Join a hydraulic motor to the worm of a gearbox, in line and inside an oil-filled neck with a 40 mm bore. From the worm's end, outward positive: the worm's 20 mm journal is free back to -46, and the motor's 20 mm shaft starts at +2 and is free to +48. Each shaft has a 6 x 6 x 22 key, centred at -15 and +16. The torque reaches 48 N m, in both directions. The motor must lift off without tools inside the neck, while the joining piece stays on the worm. The neck is fitted after the joining piece, and slides over it. The run is 60 a year.

Both shafts are the same size and held in line by the housing, so a plain keyed sleeve is enough. It is 60 mm long and takes 30 mm of the worm and 28 mm of the motor's shaft, which covers both keys. At 34 mm outside it clears the neck by 3 mm all round.

One keyway is broached right through the 20 mm bore. A key carries 48 / 0.010 = 4.8 kN on 16 × 2.5 mm of its side, or 120 MPa, which C45 bears without hardening.

An M6 set screw, 15 mm from the worm's end and opposite the keyway, fixes the sleeve to the worm. The motor's shaft only slides in, and lifts out with the motor. The sleeve is turned, bored, broached and tapped; lying in oil, it only needs blackening.

The part in CadQuery (millimetres):

```python
"""Coupling. z points outward, to the motor; z = 0 is the sleeve's inner end, 30 mm back from the worm's end."""

import cadquery as cq

DRIVE_D, COUPLING_D, COUPLING_L, COUPLING_SCREW_AT = 20, 34, 60, 15
KEY_W, KEY_HUB_DEPTH = 6, 2.8  # DIN 6885 A


def hub_keyway(w, hub_depth, bore):
    """A broached keyway on the +x side of a bore along z."""
    return cq.Workplane("XY").box(bore / 2 + hub_depth, w, 400, centered=(False, True, True))


bore = DRIVE_D
outside = COUPLING_D

sleeve = (
    cq.Workplane("XY")
    .circle(outside / 2)
    .circle(bore / 2)
    .extrude(COUPLING_L)
    .edges(cq.selectors.RadiusNthSelector(-1))
    .chamfer(1)
    .edges(cq.selectors.RadiusNthSelector(0))
    .chamfer(0.5)
)
sleeve = sleeve.cut(hub_keyway(KEY_W, KEY_HUB_DEPTH, bore))

screw_hole = cq.Workplane("YZ", origin=(0, 0, COUPLING_SCREW_AT)).circle(6 / 2).extrude(-outside)
sleeve = sleeve.cut(screw_hole)

result = sleeve
```
